When a seismometer capsule of about 180 kg hangs from a ship's crane, its release cam sticks out underneath, and six of these feet shield it from knocks against deck and rail. They hang from a flat ring face, in M12 threads 18 mm deep on a 150 mm radius. The cam turns within 138 mm radius, and the heads of its screws reach 79 mm below that face. Later the same feet go down into a housing of 172 mm inner radius, whose floor lies 153 mm below the face. The capsule never stands on them. They see sea water for a month at a time, are changed with hand tools when bent, and 36 are made a year.

The foot has to be the first thing that touches, so it is 94 mm long, 15 mm past the cam's screws, and still 59 mm off the housing's floor. At 20 mm diameter its inner side stands at 140 mm radius, 2 mm clear of the turning cam, and its outer side 12 mm from the housing wall. The last 14 mm taper to 12 mm, so the foot finds its way into the housing.

It is a plain turned part in 6061-T6, anodised against the sea. A 15 mm M12 stud with a thread relief lets the full 20 mm shoulder seat on the ring. A side knock at the tip then loads the 9.4 mm neck in tension: 19 kN at yield, times 10/94, is about 2 kN. A slightly harder knock stretches the neck and leaves the foot crooked, and it unscrews with a bar in its 5 mm cross hole. At about 2.3 kN the neck reaches its strength of 310 MPa and breaks, and the stud left in the ring has to be drilled out.

The model, in build123d:

```python
"""Guard foot, drawn upside down: its shoulder, which seats on the ring face, lies on z = 0, and its tip points up."""

import math
from build123d import *

FOOT_D = 20
FOOT_L = 94
FOOT_TIP = 12
FOOT_TAPER = 14
FOOT_STUD = 15
TOMMY_D = 5
TOMMY_Z = 14
RELIEF = {5: (3.7, 1.6), 8: (6.2, 2.65), 12: (9.4, 4), 16: (13, 4), 24: (21.7, 4)}  # DIN 76 thread reliefs: diameter, width
UP, DOWN = (Align.CENTER, Align.CENTER, Align.MIN), (Align.CENTER, Align.CENTER, Align.MAX)
CUT = Mode.SUBTRACT
OUTWARD = Rot(0, 90, 0)


def rims(part, radius, z=None):
    """The circular edges of that radius about the z axis, at one height or at all."""
    circles = [e for e in part.edges().filter_by(GeomType.CIRCLE) if abs(e.radius - radius) < 1e-3 and math.hypot(e.arc_center.X, e.arc_center.Y) < 1e-3]
    return [e for e in circles if z is None or abs(e.arc_center.Z - z) < 1e-3]


class Groove(BasePartObject):
    """A turned groove with its floor at diameter d, from z = 0 down the local z axis."""

    def __init__(self, d, width):
        floor = Plane.XY.offset(-width)
        super().__init__(Solid.make_cylinder(2 * d, width, floor).cut(Solid.make_cylinder(d / 2, width, floor)), mode=CUT)


with BuildPart() as foot:
    Cylinder(FOOT_D / 2, FOOT_L - FOOT_TAPER, align=UP)
    with Locations((0, 0, FOOT_L)):
        Cone(FOOT_D / 2, FOOT_TIP / 2, FOOT_TAPER, align=DOWN)
    Cylinder(6, FOOT_STUD, align=DOWN)  # M12
    chamfer(rims(foot, 6, -FOOT_STUD), 1.3)
    Groove(*RELIEF[12])
    with Locations(Pos(0, 0, TOMMY_Z) * OUTWARD):
        Hole(TOMMY_D / 2)

result = foot.part
```
